Needed: 50,000 covers a year that roof a servo's gearbox and hang the servo in its tray. Datum: case centre, z from the case's bottom; mm.
- Gearbox floor below: seam z 24.8, locating lips 38.5 × 18.5 × 0.8.
- Output bearing, 10 across × 2.5, x 10, z 33.65, 224 N sideways. Above it, a rubber ring of 0.6 cord keeps grease on the 6 mm shaft.
- Two pin bushes, 4 across × 1.7, x −1.25 and −10.25, lower faces z 33.2; pins end at z 35.1.
- Gears: 18.1 across at x 10 up to z 29.25; 14.6 across at x −1.25, z 29.65 to 33.15.
- A 2 mm pin on the output gear, radius 6.4, up to z 33.55, is to be stopped 95° either side of +x, with 314 N.
- Tray: opening 41 × 21, face z 27.1, 4.5 holes on 48 × 10.
- Screws: 2 mm from below at ±18, ±8, tips z 29.3; 1.6 × 15 from above at 2.75, ±8.15, tips z 19.7.
- Label: 10.6 × 16.3 × 0.2, sunk in the top at x −8.1, its underside at z 36.2.

Tabs, bosses and stops in one piece at this volume call for a moulding. I use PA6-GF30 and part the mould under the tabs, so that the outer walls draft away from there.

The skirt walls are about 0.9 mm thick, which leaves 0.2 mm round the 18.1 mm gear. The tabs are 2.6 mm thick and ribbed, with their holes slotted to the end.

The bearing is pressed into a 9.98 mm seat in a 12.4 mm boss, so 1.2 mm of wall backs it. Above it, a 6.95 mm groove squeezes the rubber ring by about a fifth. The bushes' bosses join the bearing's by a 1.2 mm rib.

Two lugs hang from the roof to z 29.65 and meet the stop pin over 3.9 mm of its length. The pin is round and the lug flat, so they first touch on a line, at some 400 MPa, and the pin dents the plastic. At about 100 MPa, a dent 0.8 mm wide carries the 314 N; it is about 0.08 mm deep, which lets the gear turn some 0.7° further. The lug is 4.6 mm thick and 3.6 mm high where it joins the side wall. The load acts 1.6 mm from there and bends it at about 40 MPa, even without the roof's help, so the lug holds. The 2 mm screws form 4.5 mm of thread in the corner posts. The 1.6 mm screws pass through columns on the side walls.

The part in build123d (millimetres):

```python
"""Top cover."""

from math import acos, cos, hypot, pi, radians, sin, tan
from typing import NamedTuple
from build123d import *

LENGTH, WIDTH, HEIGHT = 40.5, 20.5, 36.5
COVER_Z = 24.8
DRAFT, DETAIL_DRAFT = 0.5, 4  # degrees, on walls and on raised details
BLEND = 0.15
OUTPUT_X = 10
COVER_L, COVER_W, SKIRT_R = 40.3, 20.4, 1.0
TAB_Z, TAB_T, TAB_SPAN, TAB_R = 27.1, 2.6, 54.2, 1.8
MOUNT_PITCH, MOUNT_D, MOUNT_SLOT = (48, 10), 4.5, 2.4  # standard servo mount, 48 x 10
TAB_RIB_END, TAB_RIB_W, TAB_RIB_H, TAB_RIB_DRAFT, TAB_BLEND = 25.4, 1.7, (1.2, 0.8), 6, 0.3  # each rib falls from the wall to its end
SHOULDER_Z, SHOULDER_CHAMFER = 33.4, 1.5
NOSE_Z, FALL_X, FALL_R = 31.8, -7.5, 25  # the shoulder falls from a rounded knee at FALL_X to the motor end
PLATEAU_Z, PLATEAU_W, DRUM_R, DRUM_BLEND, SLOPE_X = 35.7, 18.2, 9.5, 5, -15.4
PANEL_W, PANEL_MARGIN, PANEL_DEPTH = 15.8, 0.6, 0.25
PAD_X, PAD_SIZE = -8.1, (12.2, 17.6)
LABEL_SIZE = (10.6, 16.3)
LABEL_RECESS = 0.3
BOSS_D, BOSS_Z, STEP_D, STEP_Z = 13.2, 37, 11.2, 37.3
RIBS, RIB_END, RIB_W, RIB_H, RIB_EDGE_R = 6, 8.7, 0.9, 0.5, 0.25
PIN_CAP_D, PIN_CAP_H = 4.5, 0.6
TOP_SCREW_X, TOP_SCREW_Y, TOP_SEAT_Z, TOP_SEAT_D, TOP_BOSS_D = 2.75, 8.15, 34.7, 3.7, 3.9
RECESS_Z = 1.3
CASE_SCREW_PITCH = (36, 16)


class Teeth(NamedTuple):
    """Involute spur teeth; thinning is this gear's share of the backlash."""

    module: float
    count: int
    shift: float
    thinning: float
    pressure: float = 20

    @property
    def pitch_d(self):
        return self.module * self.count

    @property
    def tip_d(self):
        return round(self.module * (self.count + 2 + 2 * self.shift), 3)

    @property
    def root_d(self):
        return self.module * (self.count - 2.5 + 2 * self.shift)

    @property
    def stub_d(self):
        """A pinion's teeth are turned down to this where they key into its wheel."""
        return self.pitch_d + self.module

    @property
    def pilot_d(self):
        """The hole that is broached to take that stub."""
        return self.pitch_d - self.module

    def flank(self, inner_d, outer_d, points):
        """Points up one flank of the tooth that stands on +x; radial below the base circle."""
        alpha = radians(self.pressure)
        base_d = self.pitch_d * cos(alpha)
        half = (self.module * (pi / 2 + 2 * self.shift * tan(alpha)) - self.thinning) / self.pitch_d + tan(alpha) - alpha
        start = max(inner_d, base_d)
        found = []
        for d in [inner_d] * (inner_d < base_d) + [start + (outer_d - start) * k / (points - 1) for k in range(points)]:
            roll = acos(min(base_d / d, 1))
            angle = half - tan(roll) + roll
            found.append((d / 2 * cos(angle), -d / 2 * sin(angle)))
        return found


PINION_2, WHEEL_3 = Teeth(0.4, 10, 0.25, 0.01, 25), Teeth(0.4, 35, -0.25, 0.07, 25)
PINION_3, OUTPUT_WHEEL = Teeth(0.5, 10, 0.4, 0.01), Teeth(0.5, 35, -0.4, 0.03)
CENTRE_X = OUTPUT_X - (OUTPUT_WHEEL.pitch_d + PINION_3.pitch_d) / 2
HOOD_X = CENTRE_X - (WHEEL_3.pitch_d + PINION_2.pitch_d) / 2
END_PLAY, GEAR_GAP = 0.05, 0.4  # at each thrust face, and between wheels that overlap: the gap outlasts all the play
TIP_ROOM = 0.2
LEAD_IN = 0.3
PRESS = 0.03
LIGHT_PRESS = 0.02
WHEEL_1_FACE = 1
OUTPUT_FACE = 3.3
PINION_1_L = 3.15
PINION_3_L = 7.1
CENTRE_PIN = (2, 13.8)
BUSH_D, BUSH_L, BUSH_PROUD, BUSH_BOSS_D = 4, 1.7, 0.2, 6
BUSH_FLANGE_T = 0.3
DECK_BUSH_L = 1.5
MOTOR_L = 18
FILM_T = 0.25
FLOOR_T = 1.25
GEAR_ROOM_SIZE, GEAR_ROOM_Z, ROOF_Z, ROOF_WALL = (38.6, 18.6), 30.9, 34.5, 1.2
POST_R, COLUMN_R, BEARING_BOSS_D, SEAT_PAD_D = 2, 1.62, 12.4, 5.4
CASE_SCREW_L = 28
CASE_PILOT_D = 1.7
SMALL_CLEAR_D = 1.8
TIP_CLEARANCE = 0.6
UPPER_BEARING = (6, 10, 2.5)
UPPER_BEARING_Z = 33.65
HUB_H = 1.7
STOP_PIN_D = 2
STOP_PIN_R = 6.4
STOP_ANGLE = 95
SEAL_GROOVE_D = 6.95
SEAL_GROOVE_H = 0.7
SHAFT_HOLE_D = 6.2
BOARD_T = 0.8
BOARD_Z = 2.2
MOTOR_END_Z = BOARD_Z + BOARD_T + FILM_T
FLOOR_Z = MOTOR_END_Z + MOTOR_L
WELL_Z = FLOOR_Z + FLOOR_T
DECK_BUSH_Z = WELL_Z + BUSH_FLANGE_T - DECK_BUSH_L
PIN_TOP_Z = DECK_BUSH_Z + CENTRE_PIN[1]
GEAR_1_Z = DECK_BUSH_Z + DECK_BUSH_L + END_PLAY
GEAR_3_Z = GEAR_1_Z + PINION_1_L + END_PLAY
COVER_BUSH_Z = GEAR_3_Z + PINION_3_L + END_PLAY
OUTPUT_Z = GEAR_1_Z + WHEEL_1_FACE + GEAR_GAP
OUTPUT_TOP_Z = OUTPUT_Z + HUB_H + OUTPUT_FACE
SEAL_Z = UPPER_BEARING_Z + UPPER_BEARING[2]
WHEEL_3_ROOM = WHEEL_3.tip_d / 2 + TIP_ROOM
TOP_SCREWS = [(TOP_SCREW_X, side * TOP_SCREW_Y) for side in (1, -1)]
CASE_SCREWS = [(u * CASE_SCREW_PITCH[0] / 2, v * CASE_SCREW_PITCH[1] / 2) for u in (1, -1) for v in (1, -1)]
PINS = [(CENTRE_X, 0), (HOOD_X, 0)]
SLOPE_RUN, SLOPE_RISE = SLOPE_X + COVER_L / 2, PLATEAU_Z - NOSE_Z
SLOPE = Plane((SLOPE_X - SLOPE_RUN / 2, 0, PLATEAU_Z - SLOPE_RISE / 2), x_dir=(SLOPE_RUN, 0, SLOPE_RISE), z_dir=(-SLOPE_RISE, 0, SLOPE_RUN))
STANDING = (Align.CENTER, Align.CENTER, Align.MIN)
HANGING = (Align.CENTER, Align.CENTER, Align.MAX)


def level(z, way=1):
    """A sketch plane at height z that extrudes upward, or downward for way = -1."""
    return Plane((0, 0, z), x_dir=(1, 0, 0), z_dir=(0, 0, way))


def lean(height, angle=DRAFT):
    """How far a drafted wall moves over a height."""
    return height * tan(radians(angle))


def top_screw_holes():
    """Two long clearance holes that widen toward the screws' heads."""
    with BuildPart() as holes:
        with Locations(*[(x, y, COVER_Z) for x, y in TOP_SCREWS]):
            Cone(SMALL_CLEAR_D / 2, SMALL_CLEAR_D / 2 + lean(TOP_SEAT_Z - COVER_Z), TOP_SEAT_Z - COVER_Z, align=STANDING)
    return holes.part


def top_cover_skin():
    """The top cover's outside, solid. It parts under the tabs."""
    end = COVER_L / 2
    foot = NOSE_Z - 1
    spread = lean(PLATEAU_Z - foot, DETAIL_DRAFT)
    with BuildPart() as plateau:
        with BuildSketch(level(foot)) as outline:
            with Locations((OUTPUT_X - COVER_L / 2, 0)):
                Rectangle(COVER_L, PLATEAU_W + 2 * spread)
            with Locations((OUTPUT_X, 0)):
                Circle(DRUM_R + spread)
            fillet(outline.vertices().filter_by(lambda v: 0 < v.X < OUTPUT_X), DRUM_BLEND)
        extrude(amount=PLATEAU_Z - foot, taper=DETAIL_DRAFT)
        split(bisect_by=SLOPE, keep=Keep.BOTTOM)
        fillet(plateau.faces().sort_by(Axis.Z)[-1].edges() + plateau.faces().filter_by(SLOPE).edges().filter_by(Axis.Y, reverse=True), 2 * BLEND)
        split(bisect_by=Plane.YZ.offset(BLEND - end), keep=Keep.TOP)
    with BuildPart() as tab_rib:
        with BuildSketch(level(TAB_Z + TAB_T)):
            with Locations((TAB_RIB_END, 0)):
                RectangleRounded(TAB_RIB_END - end + TAB_T, TAB_RIB_W, TAB_RIB_W / 3, align=(Align.MAX, Align.CENTER))
        extrude(amount=2 * TAB_RIB_H[0], taper=TAB_RIB_DRAFT)
        split(bisect_by=Plane((end, 0, TAB_Z + TAB_T + TAB_RIB_H[0]), z_dir=(TAB_RIB_H[0] - TAB_RIB_H[1], 0, TAB_RIB_END - end)), keep=Keep.BOTTOM)
        fillet(tab_rib.faces().sort_by(Axis.Z)[-1].edges(), RIB_EDGE_R)
        mirror(about=Plane.YZ)
    with BuildPart() as boss_ribs:
        with BuildSketch(level(PLATEAU_Z)):
            with Locations((OUTPUT_X, 0)):
                with PolarLocations((RIB_END + STEP_D / 2) / 2, RIBS):
                    SlotOverall(RIB_END - STEP_D / 2, RIB_W)
            with Locations((CENTRE_X + PIN_CAP_D / 2 - RIB_W, 0)):
                SlotOverall(OUTPUT_X - CENTRE_X - PIN_CAP_D / 2, RIB_W, align=(Align.MIN, Align.CENTER))
        extrude(amount=RIB_H, taper=DETAIL_DRAFT)
        fillet(boss_ribs.edges().group_by(Axis.Z)[-1], RIB_EDGE_R)
    with BuildPart() as pin_cap:
        with BuildSketch(level(PLATEAU_Z)):
            with Locations((CENTRE_X, 0)):
                Circle(PIN_CAP_D / 2)
        extrude(amount=PIN_CAP_H, taper=DETAIL_DRAFT)
        fillet(pin_cap.edges().group_by(Axis.Z)[-1], BLEND)
    with BuildPart() as skin:
        # Body and tabs, with a blend where they meet
        with BuildSketch(level(TAB_Z)):
            Rectangle(COVER_L, COVER_W)
        extrude(amount=SHOULDER_Z - TAB_Z, taper=DRAFT)
        with BuildSketch(level(TAB_Z)):
            RectangleRounded(TAB_SPAN, COVER_W, TAB_R)
        extrude(amount=TAB_T, taper=DRAFT)
        fillet(skin.edges().filter_by(Axis.Y).filter_by(lambda e: abs(e.center().Z - TAB_Z - TAB_T) < 0.01 and abs(e.center().X) < end), TAB_BLEND)
        # The shoulder is chamfered at one end and falls at the other
        with BuildSketch(Plane.XZ) as fall:
            Polygon((-end, NOSE_Z), (FALL_X, SHOULDER_Z), (0, SHOULDER_Z), (0, HEIGHT), (-end, HEIGHT), align=None)
            fillet(fall.vertices().filter_by(lambda v: abs(v.X - FALL_X) < 0.01), FALL_R)
            Polygon((end, SHOULDER_Z - SHOULDER_CHAMFER), (end, SHOULDER_Z), (end - SHOULDER_CHAMFER, SHOULDER_Z), align=None)
        extrude(amount=WIDTH, both=True, mode=Mode.SUBTRACT)
        add(plateau.part)
        # Sunk panel in the slope; its walls follow the pull
        with BuildSketch(SLOPE.offset(-PANEL_DEPTH)):
            RectangleRounded(hypot(SLOPE_RISE, SLOPE_RUN) - 2 * PANEL_MARGIN, PANEL_W, PANEL_DEPTH)
        extrude(amount=1, dir=(0, 0, 1), mode=Mode.SUBTRACT)
        # Skirt, the tabs' ribs and the mounting holes
        with BuildSketch(level(TAB_Z, -1)):
            RectangleRounded(COVER_L, COVER_W, SKIRT_R)
        extrude(amount=TAB_Z - COVER_Z, taper=DRAFT)
        add(tab_rib.part)
        with BuildSketch(level(TAB_Z)):
            with GridLocations(*MOUNT_PITCH, 2, 2):
                Circle(MOUNT_D / 2)
            with GridLocations(TAB_SPAN, MOUNT_PITCH[1], 2, 2):
                Rectangle(TAB_SPAN - MOUNT_PITCH[0], MOUNT_SLOT)
        extrude(amount=TAB_T, mode=Mode.SUBTRACT)
        # Cap over the centre pin, and ribs round the bearing boss; one of them runs on to the cap
        add([pin_cap.part, boss_ribs.part])
        # Stepped bearing boss and label pad
        for d, z in ((BOSS_D, BOSS_Z), (STEP_D, STEP_Z)):
            with BuildSketch(level(PLATEAU_Z)):
                with Locations((OUTPUT_X, 0)):
                    Circle(d / 2)
            extrude(amount=z - PLATEAU_Z, taper=2 * DRAFT)
            fillet(skin.edges().group_by(Axis.Z)[-1], BLEND)
        with BuildPart() as pad:
            with BuildSketch(level(PLATEAU_Z)):
                with Locations((PAD_X, 0)):
                    RectangleRounded(*PAD_SIZE, 3 * BLEND)
            extrude(amount=HEIGHT - PLATEAU_Z, taper=DETAIL_DRAFT)
            fillet(pad.edges().group_by(Axis.Z)[-1], BLEND)
        with BuildSketch(level(HEIGHT, -1)):
            with Locations((PAD_X, 0)):
                RectangleRounded(LABEL_SIZE[0] + 0.2, LABEL_SIZE[1] + 0.2, 2 * BLEND)
        extrude(amount=LABEL_RECESS, mode=Mode.SUBTRACT)
        # Seats of the two top screws
        with BuildSketch(level(SHOULDER_Z)):
            with Locations(*TOP_SCREWS):
                Circle(TOP_BOSS_D / 2)
        extrude(amount=TOP_SEAT_Z - SHOULDER_Z, taper=DRAFT)
        with BuildSketch(level(HEIGHT, -1)):
            with Locations(*TOP_SCREWS):
                Circle(TOP_SEAT_D / 2 + lean(HEIGHT - TOP_SEAT_Z))
        extrude(amount=HEIGHT - TOP_SEAT_Z, taper=DRAFT, mode=Mode.SUBTRACT)
        add(top_screw_holes(), mode=Mode.SUBTRACT)
    return skin.part


def corners(radius):
    """The four corners of the case, out to this radius round each case screw."""
    with BuildSketch() as sketch:
        with GridLocations(LENGTH, WIDTH, 2, 2):
            RectangleRounded(LENGTH - CASE_SCREW_PITCH[0] + 2 * radius, WIDTH - CASE_SCREW_PITCH[1] + 2 * radius, radius)
    return sketch.sketch


def columns(radius):
    """The two columns round the top screws, each joined to its side wall."""
    with BuildSketch() as sketch:
        with Locations((TOP_SCREW_X, 0)):
            with GridLocations(0, WIDTH, 1, 2):
                SlotCenterToCenter(WIDTH - 2 * TOP_SCREW_Y, 2 * radius, rotation=90)
    return sketch.sketch


def seat(d, depth, lead_in=LEAD_IN):
    """A round seat that opens downward from z = 0, with a lead-in at its mouth."""
    with BuildPart() as hole:
        Cylinder(d / 2, depth, align=STANDING)
        Cone(d / 2 + lead_in / 2, d / 2, lead_in, align=STANDING)
    return hole.part


def top_cover_room():
    """All that is hollow in the top cover."""
    bush_face, boss_face = COVER_BUSH_Z + BUSH_PROUD, UPPER_BEARING_Z + BUSH_PROUD
    lug_z = OUTPUT_TOP_Z + GEAR_GAP
    with BuildPart() as room:
        # Room under the plateau, and the gear room below it
        with BuildSketch(level(GEAR_ROOM_Z)):
            with Locations(((OUTPUT_X - GEAR_ROOM_SIZE[0] / 2) / 2, 0)):
                Rectangle(OUTPUT_X + GEAR_ROOM_SIZE[0] / 2, PLATEAU_W - 2 * ROOF_WALL)
            with Locations((OUTPUT_X, 0)):
                Circle(PLATEAU_W / 2 - ROOF_WALL)
        extrude(amount=ROOF_Z - GEAR_ROOM_Z, taper=2 * DRAFT)
        split(bisect_by=SLOPE.offset(-ROOF_WALL - PANEL_DEPTH), keep=Keep.BOTTOM)
        with BuildSketch(level(COVER_Z)):
            Rectangle(*GEAR_ROOM_SIZE)
        extrude(amount=GEAR_ROOM_Z - COVER_Z, taper=DRAFT)
        # Screw posts and columns, clear of the output gear and the third wheel
        spread = lean(ROOF_Z - COVER_Z)
        with BuildSketch(level(ROOF_Z, -1)):
            add(corners(POST_R + spread))
            add(columns(COLUMN_R + spread))
        extrude(amount=ROOF_Z - COVER_Z, taper=DRAFT, mode=Mode.SUBTRACT)
        with Locations((CENTRE_X, 0, COVER_Z)):
            Cone(WHEEL_3_ROOM + spread, WHEEL_3_ROOM, ROOF_Z - COVER_Z, align=STANDING)
        # Bosses for the bearing and the two bushes, tied by a rib; the bearing's boss also keeps the stop pin in its hole
        with BuildSketch(level(ROOF_Z, -1)):
            with Locations((OUTPUT_X, 0)):
                Circle(BEARING_BOSS_D / 2)
            with Locations(((OUTPUT_X + HOOD_X) / 2, 0)):
                Rectangle(OUTPUT_X - HOOD_X, ROOF_WALL)
        extrude(amount=ROOF_Z - boss_face, mode=Mode.SUBTRACT)
        with Locations(*[(x, y, bush_face) for x, y in PINS]):
            Cylinder(BUSH_BOSS_D / 2, ROOF_Z - bush_face, align=STANDING, mode=Mode.SUBTRACT)
        # A pad under each top screw's seat
        with Locations(*[(x, y, ROOF_Z) for x, y in TOP_SCREWS]):
            Cylinder(SEAT_PAD_D / 2, ROOF_Z - UPPER_BEARING_Z, align=HANGING, mode=Mode.SUBTRACT)
        # Lugs that the stop pin meets
        with BuildSketch(level(ROOF_Z, -1)):
            with Locations(Location((OUTPUT_X, 0, 0), STOP_ANGLE)):
                with Locations((STOP_PIN_R - STOP_PIN_D / 2, STOP_PIN_D / 2 - lean(ROOF_Z - lug_z))):
                    Rectangle(WIDTH / 4, WIDTH / 4, align=(Align.MIN, Align.MIN))
            with Locations((CENTRE_X, 0)):
                Circle(WHEEL_3_ROOM + TIP_ROOM, mode=Mode.SUBTRACT)
            mirror(about=Plane.XZ)
        extrude(amount=ROOF_Z - lug_z, taper=DRAFT, mode=Mode.SUBTRACT)
        # Bearing seat, relief over its inner ring, seal groove and shaft hole
        with Locations((OUTPUT_X, 0, boss_face)):
            add(seat(UPPER_BEARING[1] - LIGHT_PRESS, SEAL_Z - boss_face))
            Cylinder(SHAFT_HOLE_D / 2, STEP_Z - boss_face, align=STANDING)
        with Locations((OUTPUT_X, 0, SEAL_Z)):
            Cylinder((UPPER_BEARING[0] + UPPER_BEARING[1]) / 4, BLEND, align=STANDING)
            Cylinder(SEAL_GROOVE_D / 2, SEAL_GROOVE_H, align=STANDING)
        # Bush seats, each with a pocket for its pin's end, and screw holes
        with Locations(*[(x, y, bush_face) for x, y in PINS]):
            add(seat(BUSH_D - PRESS, BUSH_L - BUSH_PROUD))
            Cylinder(CENTRE_PIN[0] / 2 + TIP_ROOM, PIN_TOP_Z + TIP_ROOM - bush_face, align=STANDING)
        with Locations(*[(x, y, COVER_Z) for x, y in CASE_SCREWS]):
            Cylinder(CASE_PILOT_D / 2, RECESS_Z + CASE_SCREW_L + TIP_CLEARANCE - COVER_Z, align=STANDING)
    return room.part


with BuildPart() as cover:
    add(top_cover_skin())
    add(top_cover_room(), mode=Mode.SUBTRACT)

result = cover.part
```
